- The top jet of this diffusion pump needs its own vapour, from the middle of the oil pool, where the light fractions have already boiled off. This part collects it and leads it to a central tube.
- Boiler plate, the datum for heights: 12 kW of heaters lie under it, between 73 and 234 mm from the axis. The top jet needs about 1 kW of that.
- Silicone oil: about 17 mm deep when hot. It must be able to flow in from outside.
- Central tube: 101.6 mm outside, lower end 56 mm above the plate. It is pushed in from above, unseen.
- Support: an aluminium disk with its underside at 68 mm and a middle hole of 103.6 mm. Its vapour holes start 78 mm from the axis and must stay open.
- 270 °C, vacuum, no load but its own weight.
- 60 pumps a year, one each.

What decides the size is how much of the heated ring the bell covers. Its rim is 95 mm in inside radius, over the heaters' inner ends, which begin at 73 mm. I estimate that this gathers 1.1 kW of vapour, a little over the 1 kW needed; a test must confirm it.

The rim hangs 4 mm above the plate. Oil flows in through that gap, and with 17 mm of oil the rim dips 13 mm, so vapour from the rest of the pool stays out. The dip holds a pressure difference of 900 × 9.81 × 0.013 = 115 Pa.

At the top a flat collar lies against the disk for welding. It is flat out to 64 mm from the axis, short of the disk's vapour holes. The bore of 103.6 mm leaves the tube 1 mm all round, so it slides in from above and ends 10 mm inside the bell.

The form widens steadily from collar to rim, so it is spun in one stage from 2 mm aluminium 5052, the disk's own metal.

The model, in CadQuery:

```python
"""Chimney bell. It dips into the oil over the heaters' inner ends, and gathers the vapour of 1.1 kW for the top jet. Oil enters under its rim.
Drawn upside down: z = 0 is the collar's underside, 66 mm above the boiler plate, and z points down to the plate.
FLOOR_Z, SPLASH_Z and BELL_Z are depths below the pump's inlet face."""

from math import atan2, cos, sin, tan
import cadquery as cq

FLOOR_Z = 1120
SPUN_T = 2
SPUN_R = 6
SPLASH_Z = 1050
CHIMNEY_D = 101.6
BELL_Z = SPLASH_Z + 2 * SPUN_T
BELL_BORE = CHIMNEY_D + 2
BELL_R = 95
BELL_GAP = 4
BELL = [(BELL_BORE / 2, 0), (68, 0), (BELL_R, FLOOR_Z - BELL_Z - BELL_GAP)]

(bore_r, _), (bend_r, _), (rim_r, rim_z) = BELL
slope = atan2(rim_z, rim_r - bend_r)
bend_x = bend_r - SPUN_R * tan(slope / 2)  # centre of the bend, at height SPUN_R
far_r = SPUN_R + SPUN_T

# Spun sheet: it lies to the right of the line through the points.
result = (
    cq.Workplane("XZ")
    .moveTo(bore_r, 0)
    .lineTo(bend_x, 0)
    .tangentArcPoint(
        (bend_x + SPUN_R * sin(slope), SPUN_R - SPUN_R * cos(slope)), relative=False
    )
    .lineTo(rim_r, rim_z)
    .lineTo(rim_r + SPUN_T * sin(slope), rim_z - SPUN_T * cos(slope))
    .lineTo(bend_x + far_r * sin(slope), SPUN_R - far_r * cos(slope))
    .tangentArcPoint((bend_x, -SPUN_T), relative=False)
    .lineTo(bore_r, -SPUN_T)
    .close()
    .revolve(360, (0, 0, 0), (0, 1, 0))
)
```
